In a desktop router's vertical axis, this block rides on two rods and carries the spindle between an upper and a lower clamp plate. With the lead screw axis as datum, the 12 mm rods are at x = ±28. Each has two ball bushings, 21 mm in diameter and 30 long, end to end; their outer ends enter 12.2 mm pockets in the clamps. The clamps have M4 clearance holes at (±17, ±11.5).

The lead nut enters from below, with a 14 mm body 20 long and a 28 mm flange with four holes on a 21 mm circle. At the top of travel a 19 mm coupling comes down to 22.5 mm above the lower face. The carriage begins 18 mm behind the axis, the spindle body 30 mm ahead. The nut pushes with 94 N; 50 N at the cutter adds 7 N m of tilt and 2.8 N m of twist. Build 400 a year.

The height follows from the bushings: 60 mm of them, less 12 mm in each clamp, gives 36 mm. Because every bushing sits in both block and clamp, it lines the two up without dowels. The tilt loads each bushing with about 7,000/30/2 = 117 N, which its long seat spreads.

The block is PVC, faced to height from 40 mm sheet, 82 × 34 mm, which leaves 1 mm to the carriage behind. Both bushing seats go through in one set-up, so they are parallel. They are 0.08 mm under the bushing for a press fit, and the thinnest wall round them, at the ends, is 2.5 mm. The block's thinnest wall is the 1.9 mm between the nut's bore and its four M3 threads.

From above, a 22 mm recess 15 mm deep lets the coupling sink in with 1.5 mm to spare; without it the axis would lose 13.5 mm of travel. The 21 mm left below holds the nut's 20 mm body. Four M4 threads in each face, 11 mm deep, take the clamps.

The model, in FreeCAD:

```python
"""Slide block."""

import FreeCAD as App
import Part
from FreeCAD import Vector
from math import sqrt

PITCH = {3: 0.5, 4: 0.7, 5: 0.8, 6: 1.0, 10: 1.5}
TAP_DRILL = {3: 2.5, 4: 3.3, 5: 4.2, 6: 5.0, 10: 8.5}
RUN_OUT = 3  # pitches of pilot hole under a blind thread
THREAD_DEPTH = {3: 9, 4: 11, 5: 12, 6: 15}  # blind threads in the plates
LEAD_IN = 0.5
PRESS = 0.08  # seats in PVC are this much under the ring that they take
BUSHING_D = 21
NUT_BODY = 14
NUT_CIRCLE = 21
BUSHING_SEAT = BUSHING_D - PRESS
NUT_SEAT = NUT_BODY + 0.2
COUPLING_PASS = 22


def square(a, b, x=0, y=0):
    """The four corners of a rectangle of half sizes a and b about (x, y)."""
    return [(x + i * a, y + j * b) for i in (-1, 1) for j in (-1, 1)]


def pair(a, y=0, x=0):
    return [(x - a, y), (x + a, y)]


CENTRE = [(0, 0)]
NUT_HOLES = square(NUT_CIRCLE / sqrt(8), NUT_CIRCLE / sqrt(8))
Z_ROD_X = 28
Z_RODS = pair(Z_ROD_X)
SLIDE_W, SLIDE_D, SLIDE_H, SLIDE_R, SLIDE_RECESS = 82, 34, 36, 9, 15
SLIDE_SCREWS = square(17, 11.5)


def top(points, thickness):
    """Mouths in the top face, each with its direction into the material."""
    return [(Vector(x, y, thickness), Vector(0, 0, -1)) for x, y in points]


def under(points):
    """Mouths in the bottom face, each with its direction into the material."""
    return [(Vector(x, y, 0), Vector(0, 0, 1)) for x, y in points]


def drill(shape, mouths, d, depth):
    for point, inward in mouths:
        shape = shape.cut(Part.makeCylinder(d / 2, depth, point, inward))
    return shape


def tap(shape, mouths, size, depth):
    """A thread at its major diameter, and the pilot hole that runs on under it."""
    shape = drill(shape, mouths, size, depth)
    return drill(shape, mouths, TAP_DRILL[size], depth + RUN_OUT * PITCH[size])


def lead_in(shape, mouths, d):
    for point, inward in mouths:
        shape = shape.cut(Part.makeCone(d / 2 + LEAD_IN, d / 2, LEAD_IN, point, inward))
    return shape


def seat(shape, mouths, d, depth):
    """A bore that fits, with its lead-in."""
    return lead_in(drill(shape, mouths, d, depth), mouths, d)


block = Part.makeBox(SLIDE_W, SLIDE_D, SLIDE_H, Vector(-SLIDE_W / 2, -SLIDE_D / 2, 0))
uprights = [e for e in block.Edges if abs(e.CenterOfMass.z - SLIDE_H / 2) < 1e-6]
block = block.makeFillet(SLIDE_R, uprights)

# the bushing bores go right through, with a lead-in at both ends
block = seat(block, top(Z_RODS, SLIDE_H), BUSHING_SEAT, SLIDE_H)
block = lead_in(block, under(Z_RODS), BUSHING_SEAT)

block = seat(block, under(CENTRE), NUT_SEAT, SLIDE_H)
block = tap(block, under(NUT_HOLES), 3, THREAD_DEPTH[3])
block = drill(block, top(CENTRE, SLIDE_H), COUPLING_PASS, SLIDE_RECESS)
block = tap(block, top(SLIDE_SCREWS, SLIDE_H) + under(SLIDE_SCREWS), 4, THREAD_DEPTH[4])

result = block
Part.show(result)
```
